Each of two storage lanes on a training station stands on one leg at its left side. The lanes differ in height by 20 mm, yet one pattern must fit both: 200 a year.

Datum: table top, at the centre of the groove the leg stands in; x runs along the groove toward the lane, y down the lane.

- The lane's side face is at x = 0. Two M4 screws enter it at y = −8.5 and 10. They are 106 and 99 mm up on one lane, 86 and 79 mm on the other.
- Height and the 22 degree fall are trimmed on site.
- The groove takes M5 nuts. The next grooves are 25 mm away, their mouths 9.6 mm wide over the chamfers, and stay free for other fittings.
- A full lane weighs 15 N, centred at x = 34, y = 100.
- Nothing may stand out on the left beyond 10 mm.

The lane overhangs on one side, so the foot points under it. The leg is an angle with a 122 mm upright against the lane's side and a 44 mm foot below the load. On the left only the sheet and the screw heads stand out.

Two upright slots, one for each screw, cover screw heights from 70 to 114 mm. That takes in both lanes with some trim left, and setting the two screws at different heights sets the fall.

Both foot bolts share one groove, 19 mm apart. No bolt stands in its neighbours, and the leg is 40 mm wide to keep its foot off their mouths, which start 25 − 4.8 = 20.2 mm from the centre of ours. A 44 mm foot would lap them by 1.8 mm, and an M5 cap head in the next groove, which reaches to 20.75 mm, would land on it. At 40 mm that head clears the foot by 0.75 mm. The foot's edge, 20 mm out and on solid table, props the lane's downhill moment of 15 × 0.100 = 1.5 N m.

Sideways the upright bends by 15 × 34 = 510 N mm. Through the slots, in 3 mm sheet, that is 510 / 46.5 = 11 MPa. Stainless 304, laser cut with a single bend, needs no paint for screw heads to scrape when the lane is trimmed.

The part in build123d (millimetres):

```python
"""Chute leg. Its two slots set the chute's height and fall."""

import math
from build123d import *

CLEAR = {2: 2.4, 3: 3.4, 4: 4.5, 5: 5.5, 8: 9, 10: 11}
CHUTE_T = 12
CHUTE_FALL = 22
CHUTE_SHEET = 3
CHUTE_Y = 134
CHUTE_SCREW_S = (24, 44, 200)
LEG_Y, LEG_W, LEG_H, LEG_FOOT, LEG_BOLTS, LEG_SLOT_Z = 162.5, 40, 122, 44, (15, 34), (70, 114)  # the width keeps the foot off the next grooves' mouths
BELOW = (Align.CENTER, Align.CENTER, Align.MAX)
CUT = Mode.SUBTRACT


def turned(x, y, degrees):
    c, s = math.cos(math.radians(degrees)), math.sin(math.radians(degrees))
    return x * c - y * s, x * s + y * c


def drilled(d, depth):
    Cylinder(d / 2, depth, align=BELOW, mode=CUT)


def folded(points, t):
    """The section of a bent sheet, from the corners of its middle line; each bend has an inside radius of one thickness."""
    with BuildSketch() as section:
        with BuildLine() as middle:
            FilletPolyline(*points, radius=1.5 * t)
        trace(middle.line, line_width=t)
    return section.sketch


LEG_SLOT_Y = [CHUTE_Y + turned(s, -CHUTE_T / 2, -CHUTE_FALL)[0] - LEG_Y for s in CHUTE_SCREW_S[:2]]

t = CHUTE_SHEET
with BuildPart() as leg:
    extrude(Plane.XZ * folded([(LEG_FOOT, t / 2), (-t / 2, t / 2), (-t / 2, LEG_H)], t), amount=LEG_W / 2, both=True)
    with BuildSketch(Plane.YZ):
        with Locations(*[(y, sum(LEG_SLOT_Z) / 2) for y in LEG_SLOT_Y]):
            SlotCenterToCenter(LEG_SLOT_Z[1] - LEG_SLOT_Z[0], CLEAR[4], rotation=90)
    extrude(amount=-t, mode=CUT)
    with Locations(*[(x, 0, t) for x in LEG_BOLTS]):
        drilled(CLEAR[5], t)

result = leg.part
```
